Near the front corner of a small robot arm's base, a post must hold the deck at its height above the floor when the arm leans that way, and hold it down when the arm leans away. Floor and deck are 2.5 mm plates with 26 mm between their faces, and each has a slot for a tab 10 mm wide and 2.5 thick, one straight above the other; there is room for 10 mm to each side of the slots' middle, 5 mm above the deck and 11 mm under the floor. The force is about 10 N either way, indoors, the joint must come apart again without glue, and 30,000 are needed a year.

The load runs both up and down, so the post needs shoulders for the push and a lock for the pull. A flat piece of 2.5 mm MDF does both, laser-cut in one outline.

The body is 26 mm high, the gap itself, and 18 mm wide. That leaves a 4 mm shoulder each side of the 10 mm tab. The two shoulders bear on 2 x 4 x 2.5 = 20 mm², so 10 N presses with 0.5 MPa.

Each tab is 6 mm long: 2.5 through the plate and 3.5 beyond. Just outside the plate a 0.5 mm notch in each edge takes a silicone ring, which is stretched over the head and holds the plate against the shoulder. The heads fit within the free height above and below. Top and bottom are alike, so the post cannot be put in upside down.

The model, in FreeCAD:

```python
"""Pillar."""

import FreeCAD as App
import Part
from FreeCAD import Vector

T = 2.5  # fibreboard, bought with its face printed
TAB = 10
TAB_R = 1
CORD = 1.6  # silicone lock ring
NECK = 0.5  # notch in each edge of a tab, for its ring
HEAD = 3.5  # a ringed tab beyond the plate that it locks
FLOOR_Z, DECK_Z = 11, 39.5
FLOOR_TOP = FLOOR_Z + T
PILLAR_W = 18


def tab(point, turn, high, width=TAB):
    """A tab that stands out toward "turn"; a neck and a head follow the plate that it passes."""
    length = high + HEAD
    shape = Part.makeBox(length, width, T, Vector(0, -width / 2, 0))
    corners = [e for e in shape.Edges if e.CenterOfMass.x > length - 0.01 and e.BoundBox.ZLength > T / 2]
    shape = shape.makeFillet(TAB_R, corners)
    notches = [
        Part.makeCylinder(CORD / 2, T, Vector(high + CORD / 2, s * (width / 2 - NECK + CORD / 2), 0))
        for s in (-1, 1)
    ]
    shape = shape.cut(notches)
    shape.Placement = App.Placement(point, App.Rotation(Vector(0, 0, 1), turn)) * shape.Placement
    return shape


def upright(left, right):
    """A plate between floor and deck."""
    return Part.makeBox(right - left, DECK_Z - FLOOR_TOP, T, Vector(left, FLOOR_TOP, 0))


part = upright(-PILLAR_W / 2, PILLAR_W / 2).multiFuse([
    tab(Vector(0, DECK_Z, 0), 90, T),
    tab(Vector(0, FLOOR_TOP, 0), -90, T),
])

result = part.removeSplitter()
Part.show(result)
```
